The camera on our ground robot stands on a square aluminium tube, 30 mm with a 3 mm wall. Your part joins the tube to the box cover below; we build 200 a year.

From the tube's axis: the cover has four M6 threads at the corners of a 60 mm square, and an 18 mm hole in the middle for the camera's 5.5 mm cable. The rubber grommet in that hole stands 2.5 mm above the cover and is 21.6 mm across there. The wall of a housing stands 42 mm away on one side; on the other three there are at least 45 mm.

A branch may catch the tube's top with 250 N, 565 mm above the cover, as the robot drives forward. The tube must come off with ordinary spanners for transport damage. Rain and mud.

A branch at the top gives 250 × 0.565 = 141 N m, and two of the four screws take it as a pull of 2.35 kN over the 60 mm square.

The foot is a flat plate, 76 mm square, which stays 4 mm clear of the housing and leaves 4.7 mm of edge outside the 6.6 mm screw holes. The tube is welded on top, so both are aluminium; the plate is 5052, which welds well.

The screws bend the plate at the tube's face, 15 mm inward: 35 N m on 76 × 6 mm, or 77 MPa. Beside a weld 5052 softens to about 90 MPa, so 5 mm, at 111, would be too thin.

A 23.5 mm hole in the middle stays inside the tube's bore, clears the grommet by 0.95 mm all round and passes the cable. The plate is laser cut, its corners have an 8 mm radius, and it is powder coated with the mast.

The part in CadQuery (millimetres):

```python
"""Mast foot."""

import cadquery as cq

MAST_W = 30
MAST_WALL = 3
FOOT_W, FOOT_T, FOOT_BOLTS = 76, 6, 60

result = (
    cq.Workplane("XY")
    .rect(FOOT_W, FOOT_W)
    .extrude(FOOT_T)
    .edges("|Z")
    .fillet(8)
    .cut(cq.Workplane("XY").rarray(FOOT_BOLTS, FOOT_BOLTS, 2, 2).circle(6.6 / 2).extrude(FOOT_T))
    .cut(cq.Workplane("XY").circle((MAST_W - 2 * MAST_WALL - 0.5) / 2).extrude(FOOT_T))
)
```
